- Loose lid over the dust bin in the top of a robot vacuum. The owner lifts it off with one finger, without tools.
- Datum: the robot's centre, x to its left, y to its rear, heights from the recess floor.
- It lies in a recess of the top cover: x from -117.4 to 117.4, y from -44.4 to 71.4, corner radius 24.4, 2.5 mm deep. Its floor is open above the bin, x from -68 to 96, y from -12 to 67. Behind the rear edge the recess slopes up over 9.5 mm and leaves room for a fingertip.
- Four 6 mm magnets lie flush in the recess floor at x = ±106, y = -18 and 45. Their mates are 6 mm across and 1 mm thick.
- Four posts on the bin end 0.1 mm below the recess floor, at x = -52 and 80, y = 0 and 55.
- It must not stand proud of the cover, since furniture passes just above.
- Someone may press on it with 100 N.
- Indoor use, dust and damp hands. 300,000 a year.

The lid has to fill a shallow recess, stay put and come off easily. I mould it in PC-ABS, which is tough and takes a good visible surface.

It measures 234 x 115 mm with 24 mm corners, which leaves 0.4 mm all round. At 2.4 mm thick its top lies 0.1 mm below the cover, so a sofa's edge can't catch it. The upper edge is rounded by 0.4 mm.

Four blind pockets, 6.1 mm across and 1 mm deep, take the magnets flush with the underside. That leaves 1.4 mm of plastic above them, so the top stays closed. There are no hooks or hinges to break. The finger reaches the rear edge through the recess's slope. A plain upright edge would stand on the recess floor with no gap, so only friction would lift the lid against its magnets, and a damp finger slips. The underside therefore has a bevel along the middle 40 mm of the rear edge, 1.4 mm high at the edge and running out 3 mm further in. The fingertip catches under it, and 1 mm of plastic is left above.

Apart from the bevel the underside is flat, so under a 100 N press the plate settles on the recess floor and on the bin's four posts. The bend between them is still to be tested.

The model, in CadQuery:

```python
"""Bin lid. Here z = 0 is the ground under the robot, and the recess floor lies at LID_Z."""

import cadquery as cq

HEIGHT = 81
LID_HALF = 117
LID_FRONT = -44
LID_REAR = 71
LID_CORNER = 24
LID_Z = 78.5
MAGNETS = [(x, y) for x in (-106, 106) for y in (-18, 45)]
BEVEL_HALF = 20
BEVEL_DEPTH = 3
BEVEL_HEIGHT = 1.4

lid = (
    cq.Workplane("XY", origin=(0, (LID_FRONT + LID_REAR) / 2, LID_Z))
    .rect(2 * LID_HALF, LID_REAR - LID_FRONT)
    .extrude(HEIGHT - 0.1 - LID_Z)
    .edges("|Z")
    .fillet(LID_CORNER)
    .faces(">Z")
    .edges()
    .fillet(0.4)
)

magnets = cq.Workplane("XY", origin=(0, 0, LID_Z)).pushPoints(MAGNETS).circle(6.1 / 2).extrude(1)

# Bevel under the rear edge for the fingertip; the cutter runs on past the edge at the same slope
bevel = (
    cq.Workplane("YZ")
    .polyline([
        (LID_REAR - BEVEL_DEPTH, LID_Z),
        (LID_REAR + BEVEL_DEPTH, LID_Z),
        (LID_REAR + BEVEL_DEPTH, LID_Z + 2 * BEVEL_HEIGHT),
    ])
    .close()
    .extrude(BEVEL_HALF, both=True)
)

result = lid.cut(magnets).cut(bevel)
```
